A 1 mm stainless tray presses a filter upward against its gasket, and a stiffener along each long side of the filter must keep the floor from sagging. It carries 500 N, spread evenly, to the tray's end walls, 1173 mm apart inside. From the tray's centre, the filter's side is at 240 mm and the tray's long wall at 286.5 mm. M16 sockets with two flats, 15 mm apart, pass through the floor 258 mm out, at -165 and +215 mm along, front and rear alike, and need firm backing. A cable in a 12 mm grommet crosses 16 mm above the floor, at -532 mm. At the rear corners an arm's pad begins 35 mm above the floor, and at about -550 mm a loop of wires crosses low over the rear stiffener. Two per unit, 1200 a year.

A deep angle is the simplest beam here: the web beside the filter, the foot on the floor under the sockets. In 2 mm 304 it is laser cut, folded and spot welded to the tray.

The web is 70 mm high and stands 2.5 mm off the filter, so the filter can be tipped in. As a beam on its ends it bends about 0.5 mm. The web drops to 30 mm over the last 80 mm, which passes under the arm's pad with 5 mm to spare. That step is the weakest place, at about 40 MPa.

Tabs at both ends turn outward for welds to the end walls.

Front and rear rails are the same piece turned round. Each therefore has four socket holes and two cable holes, of which half stay unused. The socket holes are 0.6 mm oversize, so the tray's own holes locate the sockets.

CAD program (OpenSCAD, mm):

```openscad
// Filter rail. Carries the gasket's push to the tray's end walls and backs the probe sockets; low ends let the wires by
// Drawn in place as the rear rail. The origin is the tray's centre, on the underside of its 1 mm floor: z is 1 more than the height above the floor.

$fn = 96;

LENGTH = 1175;
WIDTH = 575;
END = LENGTH / 2;
SIDE = WIDTH / 2;
THIN = 1;
THICK = 2;
OUTLET_W = 450;
FILTER_RIM = 15;
FILTER_W = OUTLET_W + 2 * FILTER_RIM;
RAIL_Y = FILTER_W / 2 + 2.5;  // the filter tips in
RAIL_H = 70;
RAIL_FOOT = 30;
RAIL_LOW = 30;
RAIL_STUB = 80;
RAIL_HOLE_Z = 17;
DISPLAY_X = -537;
PROBE_XS = [-165, 215];
PROBE_Y = 258;
SOCKET_THREAD = 16;
SOCKET_FLATS = 15;
BOTH = [-1, 1];
eps = 0.1;

t = THICK;
end = END - THIN;
low = THIN + RAIL_LOW;
top = THIN + RAIL_H;

// A square bend and its two legs, about the middle of the outer corner line:
// one leg rises along y, the foot runs back along -x.
module flange(length, height, foot, t) {
    linear_extrude(length, center = true) {
        translate([-2 * t, 2 * t])
            intersection() {
                difference() {
                    circle(2 * t);
                    circle(t);
                }
                translate([0, -2 * t]) square(2 * t);
            }
        translate([-t, 2 * t]) square([t, height - 2 * t]);
        translate([-foot, 0]) square([foot - 2 * t, t]);
    }
}

// What a hole takes out of the upright sheet at a fastener's place.
module punch(d) {
    rotate([90, 0, 0]) cylinder(d = d, h = 10, center = true);
}

// Its flats keep the probe socket from turning.
module socket_hole(play) {
    intersection() {
        cylinder(d = SOCKET_THREAD + play, h = 10, center = true);
        cube([2 * SOCKET_THREAD, SOCKET_FLATS + play, 11], center = true);
    }
}

// Clears the wall above a low end.
module end_cut() {
    rotate([90, 0, 0])
        linear_extrude(2 * SIDE, center = true)
            polygon([
                [end, low],
                [end, top + eps],
                [end - 2 * RAIL_STUB, top + eps],
                [end - 2 * RAIL_STUB, top],
                [end - RAIL_STUB, low]
            ]);
}

module rail() {
    difference() {
        union() {
            difference() {
                translate([0, RAIL_Y, THIN])
                    rotate([90, 0, -90])
                        flange(2 * end - 4 * t, RAIL_H, RAIL_FOOT, t);
                end_cut();
                mirror([1, 0, 0]) end_cut();
            }
            // the end flanges' short feet lie within the wall
            for (m = [0, 1])
                mirror([m, 0, 0])
                    translate([end, RAIL_Y, THIN + (RAIL_LOW + 3 * t) / 2])
                        flange(RAIL_LOW - 3 * t, RAIL_FOOT, 3 * t, t);
        }
        // one rail serves front and rear
        for (s = BOTH) {
            translate([s * (DISPLAY_X + 5), RAIL_Y, RAIL_HOLE_Z]) punch(12);
            for (x = PROBE_XS)
                translate([s * x, PROBE_Y, 0]) socket_hole(0.6);
        }
    }
}

rail();
```
